Behind a loader's beam, an energy chain unrolls as the carriage travels. It needs a support that carries its lower run and holds its fixed foot. x counts leftward from the foot's screws, heights from the beam's middle.

- Chain: 70 mm wide, 38 high, centred 43 mm behind the beam's rear wall. It lies flat as far as x = 635.
- Foot: underside at height 17.5, held by two M4 screws, 23 mm before and behind the chain's centre.
- Beam: steel, 5 mm wall, rear face flat up to height 50.
- Chain and cables weigh about 2 kg and roll out at 1.13 m/s; they must not wander off sideways.
- It is fitted from behind, with the beam in place.
- Quantity: 200 a year.

Two kilograms of chain need little strength, so this is a folded channel of 1.5 mm DC01, 740 mm long. It starts 40 mm right of the foot's screws and ends 65 mm past the last link that lies flat.

It is 81 mm wide inside. The chain has 6.5 mm on the beam's side and 4.5 mm at the rear. The wider side leaves room for the heads of the M5 screws, which stand 2.75 mm out of the wall.

The two walls differ in height. The rear one is 18 mm, enough to guide the chain. The front one is 36 mm and has its four screws 27 mm up, so a straight key passes over the rear wall to reach them.

An M4 thread in 1.5 mm sheet would have only two turns, so the foot's screws go into nuts pressed into the floor.

The part in OpenSCAD (millimetres):

```openscad
// Chain trough. The origin is at mid-length, 330 left of the foot's screws, on the beam's rear face and at the floor's underside, 16 above the beam's middle; x runs right, y backward, z up.

$fn = 96;

CLEARANCE = 5.5;  // M5
CLINCH = 5.4;  // self-clinching M4 nuts: shank
BEAM_D = 80;

// The energy chain's fixed end
CHAIN_HEIGHT = 38;
CHAIN_WIDTH = 70;
CHAIN_START = [-290, 83];

TROUGH_T = 1.5;
TROUGH_X = [-955, -215];
TROUGH_W = 84;
TROUGH_WALLS = [36, 18];

TROUGH = [(TROUGH_X[0] + TROUGH_X[1]) / 2, BEAM_D / 2];
TROUGH_NUTS = CHAIN_START - TROUGH + [CHAIN_HEIGHT / 2 + 16, 0];
eps = 0.01;

function spread(count, pitch, middle = 0) =
    [for (k = [0 : count - 1]) middle + (k - (count - 1) / 2) * pitch];

// The trough's outline, filled up to `top` and moved inward by `inset`
module outline(top, inset = 0) {
    r = 2 * TROUGH_T;
    hull() {
        for (y = [r, TROUGH_W - r])
            translate([y, r]) circle(r - inset);
        translate([inset, r]) square([TROUGH_W - 2 * inset, top - r]);
    }
}

module bent_section() {
    difference() {
        outline(TROUGH_WALLS[0]);
        outline(TROUGH_WALLS[0] + 1, TROUGH_T);
        // the rear wall is lower
        translate([TROUGH_W / 2, TROUGH_WALLS[1]])
            square([TROUGH_W, TROUGH_WALLS[0]]);
    }
}

difference() {
    rotate([90, 0, 90])
        linear_extrude(TROUGH_X[1] - TROUGH_X[0], center = true)
            bent_section();

    // trough screws
    for (x = spread(4, 225))
        translate([x, -eps, TROUGH_WALLS[0] - 9])
            rotate([-90, 0, 0])
                cylinder(d = CLEARANCE, h = TROUGH_T + 2 * eps);

    // nuts for the chain end screws
    for (side = [-1, 1])
        translate([TROUGH_NUTS[0], TROUGH_NUTS[1] + side * (CHAIN_WIDTH / 2 - 12), -eps])
            cylinder(d = CLINCH, h = TROUGH_T + 2 * eps);
}
```
